This is the front of a camera box on a field robot's mast. It carries three sealed units that look out through it. Ten a year. Datum: the middle of its lower edge, x across and z up.

- Box: a hood with a mouth 160 × 215 mm, corners of 9 mm radius, and M4 threads at x ±71, z 9 and 206.
- Camera, 0.38 kg: round nose, 43 mm, at (8, 112); M4 threads 36 above and below.
- Range finder, 0.11 kg: nose 21 × 51 mm at (50, 112); M4 threads 36 above and below.
- Flash, 0.22 kg: upright nose with round ends, 43 × 69 mm, at (−42, 92); M4 threads 42 above and below.
- The units are screwed on from the front and must keep their aim to each other.
- Sun, rain and branches.

Camera, flash and range finder keep their aim to each other if one stiff, flat piece carries all three. The hood then only shelters them. I cut the face by laser from 3 mm 5052, so every opening and screw hole comes from the same pass.

It has the outline of the hood's mouth. The openings are 44 mm round, 22 × 52 mm and 44 × 70 mm, which leaves 0.5 mm round each nose. The units are sealed, so these gaps need no gasket.

The web between the openings for flash and camera is 6.5 mm wide. With 0.7 kg hanging on the plate that is plenty, and it lets the units sit close together.

Ten 4.5 mm holes take the M4 screws, four into the hood and two into each unit. The edges are tumbled, because branches and cables touch them, and the face is powder-coated.

The part in build123d (millimetres):

```python
"""Sensor face."""

from functools import cache
from build123d import *

RIB_T = 3
BOX_L = 160
BOX_H = 215
LENS_AT, WINDOW_AT, FLASH_AT = (8, 112), (50, 112), (-42, 92)
CLEAR = {3: 3.4, 4: 4.5, 5: 5.5, 6: 6.6, 8: 9, 10: 11}  # ISO 273


def corners_of(length, width):
    return [(a * length / 2, b * width / 2) for a in (-1, 1) for b in (-1, 1)]


BOX_LID_SCREWS = [(x, z + BOX_H / 2) for x, z in corners_of(BOX_L - 18, BOX_H - 18)]
BOX_UNIT_SCREWS = [(x, z + way * rise) for (x, z), rise in ((LENS_AT, 36), (WINDOW_AT, 36), (FLASH_AT, 42)) for way in (-1, 1)]


@cache
def make_sensor_face():
    with BuildPart() as face:
        with BuildSketch(Plane.XZ):
            with Locations((0, BOX_H / 2)):
                RectangleRounded(BOX_L, BOX_H, 9)
            with Locations(LENS_AT):
                Circle(22, mode=Mode.SUBTRACT)
            with Locations(WINDOW_AT):
                RectangleRounded(22, 52, 4, mode=Mode.SUBTRACT)
            with Locations(FLASH_AT):
                SlotOverall(70, 44, rotation=90, mode=Mode.SUBTRACT)
            with Locations(*BOX_LID_SCREWS, *BOX_UNIT_SCREWS):
                Circle(CLEAR[4] / 2, mode=Mode.SUBTRACT)
        extrude(amount=-RIB_T)
    return face.part


result = make_sensor_face()
```
